A centrifugal fan draws 400 m³/h of cabinet air through a grille in a flat steel cover. The air has to be led smoothly from the grille into the turning wheel, with little leaking back round its mouth.

Datum: the cover's inner face and the fan's axis.

- The wheel's mouth has a bore of 131 mm and begins 12 mm behind the cover. It turns at 2,400 rpm.
- The cover can sit 0.5 mm off centre. At least 2 mm must then remain to the wheel.
- The grille is about 136 mm across.
- The cover has four 3.3 mm holes on a 160 mm circle, beside, above and below the axis. It also has a locating peg, 5 mm across and 0.4 mm high, 71 mm to the right and 46 mm below, seen from the cabinet.
- Flat room on the cover: 200 mm across.
- Fan pressure puts about 2 N on the part.
- Dry air near 35 °C.
- 4,000 a year.

A sharp-edged hole would narrow the air stream just before the wheel, so the inlet is a bell with a 10.6 mm radius. Folding can't make that shape. At 4,000 a year a blanking and flanging tool is justified, and 0.6 mm galvanised steel is ample for 2 N.

The throat is 124 mm, which gives 0.111 / 0.0121 = 9.2 m/s. Its neck measures 125.2 mm outside and leaves 2.9 mm to the wheel, or 2.4 mm with the cover off centre. The ring is 14 mm high, so it enters the wheel's mouth by 2 mm and little air can return.

Flanging widens the blank's hole from about 53 to 62 mm radius, a stretch of 17%. This steel allows at least 20% at such a thickness.

The flat rim is 180 mm across, with four 3.3 mm holes on the 160 mm circle. A 5.5 mm hole fits over the peg. It leaves 0.25 mm of play all round, so if one rivet were set alone, the other holes could still lie about 1 mm out. All four rivets are therefore put in before the first is set. The peg is lower than the sheet is thick, so it doesn't stand out of the rim.

CAD program (build123d, mm):

```python
"""Inner inlet ring."""

from build123d import *

DEPTH = 200
T_DRAWN = 0.6
T = 0.8
FRONT = -DEPTH / 2
REAR = DEPTH / 2
RIVET_HOLE = 3.3
PEG_D = 5
RING_PEG = (-23, 600)
INNER_FAN_AT = (-94, 646)
INNER_THROAT, INNER_FLARE, INNER_RING_H, INNER_RING_D, INNER_RING_PCD = 124, 10, 14, 180, 160


def facing_front(x, z, y=FRONT):
    return Plane((x, y, z), x_dir=(1, 0, 0), z_dir=(0, -1, 0)).location


def facing_rear(x, z, y=REAR):
    return Plane((x, y, z), x_dir=(-1, 0, 0), z_dir=(0, 1, 0)).location


def circle_of(centre, diameter, count, start=0):
    return [centre * Rot(0, 0, start + k * 360 / count) * Pos(diameter / 2, 0) for k in range(count)]


INNER_RING = facing_rear(*INNER_FAN_AT, FRONT + T)
INNER_RING_RIVETS = circle_of(facing_front(*INNER_FAN_AT), INNER_RING_PCD, 4)


def pierce(origin, places, d, reach=4):
    """Holes at places of the product, in the piece whose origin is given."""
    with Locations(*[origin.inverse() * place for place in places]):
        Cylinder(d / 2, 2 * reach, mode=Mode.SUBTRACT)


def inlet_ring(throat, flare, height, outer, t):
    r = throat / 2
    with BuildPart() as bell:
        with BuildSketch(Plane.XZ) as profile:
            Polygon((r, 0), (outer / 2, 0), (outer / 2, t), (r + t, t), (r + t, height), (r, height), align=None)
            fillet(profile.vertices().sort_by_distance((r + t, t))[0], flare)
            fillet(profile.vertices().sort_by_distance((r, 0))[0], flare + t)
        revolve(axis=Axis.Z)
    return bell.part


with BuildPart() as bell:
    add(inlet_ring(INNER_THROAT, INNER_FLARE, INNER_RING_H, INNER_RING_D, T_DRAWN))
    pierce(INNER_RING, INNER_RING_RIVETS, RIVET_HOLE)
    pierce(INNER_RING, [facing_front(*RING_PEG)], PEG_D + 0.5)

result = bell.part
```
